Outer body of a water-cooled grinding spindle. Datum: axis and front face; x to the rear, angles from the horizontal.

- Held in a split clamp of 140 mm bore, from x 10 to 206.
- Inside: a cooling jacket 109.96 mm across, sealed by O-rings of 3 mm cord, in grooves 105 mm across, at x 25 and 228. It slides in from the front. Water must enter it between x 36 and 61 and leave between 191 and 216.
- Front and rear housings have spigots 109.98 mm across and 15 mm long; the rear face is at x 253. Each has six M5 screws on a 124 mm circle, from 0 degrees, reaching 12 mm in at the front and 11 at the rear.
- The rear housing brings water at 61 mm radius, at 330 and 210 degrees.
- Oil mist must pass from the rear spigot (x 245) to the front one (x 8), both at 30 degrees.
- Water 2 bar. 20 a year.

All hoses come in at the rear, away from the grinding, so the shell has to carry water and mist forward in its own wall. I turn it from C45 tube, 140 mm outside, 110 inside and 253 long, grind the outside for the clamp and hone the bore for jacket and spigots.

The 15 mm wall takes three 5 mm ways, gun-drilled from the rear face at 61 mm radius. That leaves 3.5 mm of steel to the bore and 6.5 to the outside. The water ways end at x 48 and 204, within the jacket's first and last channels; the mist's way ends at x 8.

Radial holes join the ways to the bore. They are drilled from outside, and their mouths are threaded M8 × 1 for plugs that sit below the ground surface. At the rear face each way has a 9 mm seat for an O-ring. The M5 threads lie at 0, 60, 120 degrees and on, between the ways. A chamfer of 0.8 mm leads the rear housing in. At 45 degrees it would be too steep for the jacket's O-rings, which stand 0.5 mm proud of the bore. So the front mouth opens by the same 0.8 mm over a length of 2.2, at 20 degrees, and still leaves 12.8 mm of bore for the front spigot.

The rings also have to pass three radial holes, whose sharp inner edges could cut them and let water past. I countersink these holes from within, 10 mm across and at 30 degrees to the bore, with a back countersink whose pilot runs in the hole. That sinks the hole's edge by 0.87 mm, where the rings don't reach it. The countersinks' rims are polished smooth after honing. The fourth hole, at x 245, stays plain, as no ring passes it.

The part in OpenSCAD (millimetres):

```openscad
// Spindle shell.

$fn = 96;
eps = 0.01;

PITCH = 0.8;  // M5
PLUG_THREAD = 8;
SHELL_D = 140;
SHELL_BORE = 110;
SHELL_L = 253;
SHELL_EDGE = 0.8;
FRONT_LEAD_IN = 2.2;  // length over which the bore's front mouth opens by the edge: 20 degrees, for the jacket's O-rings
WATER_WAYS = [[330, 48], [210, 204]];  // inlet and outlet: angle, and the x where each ends
WATER_R = 61;  // radius on which all ways lie
MIST_ANGLE = 30;
MIST_X = [8, SHELL_L - 8];
WAY_D = 5;
WAY_RING = [6, 1.5];  // O-rings where the ways meet the rear housing: inside diameter, cord
WAY_RING_SEAT = 1.15;  // depth of their seats
SHELL_PLUGS = [each WATER_WAYS, for (x = MIST_X) [MIST_ANGLE, x]];
HOLE_SINK = [10, 30];  // countersinks where the jacket's O-rings pass a radial hole: across, and slope to the bore
SCREW_D = 5;
SCREW_CIRCLE = 124;
NOSE_SCREWS = [16, 4];  // length, grip
TAIL_SCREWS = [20, 9];

// Places children at an angle round the x axis, with their z along x.
module along(x, r, angle) {
    rotate([angle, 0, 0]) translate([x, r, 0]) rotate([0, 90, 0]) children();
}

module tube() {
    ro = SHELL_D / 2;
    ri = SHELL_BORE / 2;
    e = SHELL_EDGE;
    rotate([0, 90, 0])
        rotate_extrude($fn = 288)
            polygon([
                [ri + e, 0], [ro - e, 0], [ro, e],
                [ro, SHELL_L - e], [ro - e, SHELL_L], [ri + e, SHELL_L],
                [ri, SHELL_L - e], [ri, FRONT_LEAD_IN]
            ]);
}

// A way from x out through the tail face, with its O-ring seat.
module way(angle, x) {
    along(x, WATER_R, angle) cylinder(d = WAY_D, h = SHELL_L);
    along(SHELL_L - WAY_RING_SEAT, WATER_R, angle)
        cylinder(d = WAY_RING[0] + 2 * WAY_RING[1], h = WAY_RING_SEAT + 1);
}

// A radial plug hole, drilled through to the bore.
module plug_hole(angle, x) {
    rotate([angle, 0, 0]) translate([x, SHELL_D / 2 - 0.4, 0]) rotate([-90, 0, 0]) {
        translate([0, 0, -16]) cylinder(d = 7, h = 16);
        translate([0, 0, -8.5]) cylinder(d = PLUG_THREAD, h = 9.5);
    }
}

// Countersinks a radial hole from within the bore; the cone's point lies in the hole.
module countersink(angle, x) {
    slope = tan(HOLE_SINK[1]);
    high = HOLE_SINK[0] / 2 * slope;
    rotate([angle, 0, 0]) translate([x, SHELL_BORE / 2 + high, 0]) rotate([90, 0, 0])
        cylinder(r1 = 0, r2 = (high + 1) / slope, h = high + 1);
}

// Blind tapped holes from x = 0: two pitches past the tip, and drilled two more.
module tap(screws) {
    deep = ceil(screws[0] - screws[1] + 2 * PITCH);
    for (k = [0:5])
        along(0, SCREW_CIRCLE / 2, k * 60) {
            translate([0, 0, -eps]) cylinder(d = SCREW_D, h = deep + eps);
            cylinder(d = SCREW_D - PITCH, h = deep + 2 * PITCH);
        }
}

difference() {
    tube();
    for (w = [each WATER_WAYS, [MIST_ANGLE, MIST_X[0]]]) {
        way(w[0], w[1]);
        countersink(w[0], w[1]);
    }
    for (p = SHELL_PLUGS) plug_hole(p[0], p[1]);
    tap(NOSE_SCREWS);
    translate([SHELL_L, 0, 0]) mirror([1, 0, 0]) tap(TAIL_SCREWS);
}
```
